Under a caster's fork, a fixed cup carries the lower ball row and gives the swivel lock something to grip. Its datum is its flat top, clamped under an 18 mm ring by a kingpin with a 10 mm hexagonal neck. It reaches down through a 29 mm hole in the fork, which lies 1 to 3 mm below the datum, and has a space 58.8 mm across beneath it. There, 22 balls of 5 mm run on a 36 mm circle, centres 5 mm down. The lock is a 0.8 mm leaf with two teeth, 4.3 mm wide and on lines 22.5° apart through the axis. It rises from below at about 23 to 25 mm radius, starting at 13° to the horizontal, lower on the outside. Two stop horns also press up at about 21.7 mm radius, at any heading. The lock must catch within 30° and hold 17 N m. 200,000 a year.

The shape is a drawn one: a boss that rises through the fork's hole, a trough for the balls, and a flange for the lock. It is 2 mm DC01, drawn, trimmed and pierced, then carbonitrided so that the track and the notch edges are hard, and zinc plated.

The trough's inside radius is 2.7 mm for balls of 2.5 mm radius. Outside it the sheet climbs and then turns down at 13°, parallel to the released leaf, so each tooth enters along its length.

Sixteen notches give a catch every 22.5°, which also matches the spacing of the leaf's two teeth. Each is 5.4 mm wide, leaving 1.1 mm for a 4.3 mm tooth, or about 2.5° of swivel play. The notches stop at 22.7 mm radius, so the ring inside them is unbroken where the horns land. At 57 mm across, the cup clears the fork. A hexagonal hole keys it to the pin.

CAD program (CadQuery, mm):

```python
"""Lower cup. The origin is on the floor, on the swivel axis, with z up; the cup's flat top, its datum, is at z = 103."""

from math import cos, copysign, radians, tan
import cadquery as cq

HEIGHT = 110
SWIVEL_POSE = 9
PLATE_T = 2.5
DISH_DEPTH = 3.5
LOWER_BALL = 5
LOWER_TRACK = 18
GROOVE_DEPTH, GROOVE_EASE = 0.5, 0.2  # both rows run in grease
BALL_PLAY = 0.04  # the least: each head is gauged before riveting, and shimmed to this play or up to 0.1 more
SHIM_T = 1
PIN_AF = 10
PIN_PLAY = 0.15
CUP_T, CUP_D, CUP_BOSS, CUP_TROUGH, CUP_R = 2, 57, 10.2, 13.4, 2
CUP_LIP, CUP_LIP_ANGLE = 2.2, 40
TEETH, TOOTH_ROOT, NOTCH_W = 16, 22.7, 5.4
FORK_T = 2
CROWN_Z = 102
TAIL_ANGLE = 10
ROCKER_TILT = 3
DISH_Z = HEIGHT - DISH_DEPTH
CUP_Z = DISH_Z - PLATE_T - SHIM_T
LOWER_Z = CROWN_Z - FORK_T + GROOVE_DEPTH - LOWER_BALL / 2 - BALL_PLAY
TOOTH_SLOPE = TAIL_ANGLE + ROCKER_TILT  # the cup's teeth lie parallel to the released catch, so that its flanks enter along their whole length


def formed(points, radii, t):
    """Section of a pressed sheet, from the corners of its middle line and their inside radii."""
    corners = [cq.Vector(*p) for p in points]
    runs = [(q - p).normalized() for p, q in zip(corners, corners[1:])]
    normals = [cq.Vector(-a.y, a.x) for a in runs]

    def side(d):
        """End, then start, middle and finish of each bend, then end, at d to the left of the middle line."""
        line = [corners[0] + normals[0] * d]
        for i, r in enumerate(radii):
            a, b = runs[i], runs[i + 1]
            turn = copysign(1, normals[i].dot(b))
            inward = (b - a).normalized()
            middle_r = r + t / 2
            centre = corners[i + 1] + inward * (middle_r / cos(a.getAngle(b) / 2))
            bend_r = middle_r - turn * d
            line += [
                centre - normals[i] * (turn * bend_r),
                centre - inward * bend_r,
                centre - normals[i + 1] * (turn * bend_r),
            ]
        line.append(corners[-1] + normals[-1] * d)
        return [(p.x, p.y) for p in line]

    upper, lower = side(t / 2), side(-t / 2)
    section = cq.Workplane("XZ").moveTo(*lower[0])
    for line in (upper, lower[::-1]):
        section = section.lineTo(*line[0])
        for i in range(1, len(line) - 1, 3):
            section = section.lineTo(*line[i]).threePointArc(line[i + 1], line[i + 2])
        section = section.lineTo(*line[-1])
    return section.close()


def key_hole():
    return cq.Workplane("XY").polygon(6, (PIN_AF + PIN_PLAY) / cos(radians(30))).extrude(HEIGHT)


def cup_section(reach):
    """Boss, ball trough and the turned-down flange that carries the teeth."""
    track_r = LOWER_BALL / 2 + GROOVE_EASE
    top, low = CUP_Z - CUP_T / 2, LOWER_Z - (LOWER_BALL + CUP_T) / 2
    foot = LOWER_TRACK + (track_r + CUP_T / 2) * tan(radians(CUP_LIP_ANGLE / 2))
    lip = foot + CUP_LIP / tan(radians(CUP_LIP_ANGLE))
    rim = low + CUP_LIP - (reach - lip) * tan(radians(TOOTH_SLOPE))
    corners = [(0, top), (CUP_BOSS, top), (CUP_TROUGH, low), (foot, low), (lip, low + CUP_LIP), (reach, rim)]
    return formed(corners, [CUP_R, CUP_R, track_r, CUP_R], CUP_T)


def cup_outline():
    notches = (
        cq.Workplane("XY")
        .polarArray(CUP_D / 2, 180 / TEETH - SWIVEL_POSE, 360, TEETH)
        .rect(CUP_D - 2 * TOOTH_ROOT, NOTCH_W)
        .extrude(HEIGHT)
        .edges("|Z")
        .fillet(CUP_T / 2)
    )
    return cq.Workplane("XY").circle(CUP_D / 2).extrude(HEIGHT).cut(notches)


cup = (
    cup_section(CUP_D)
    .revolve(360, (0, 0, 0), (0, 1, 0))
    .intersect(cup_outline().cut(key_hole()))
)

result = cup
```
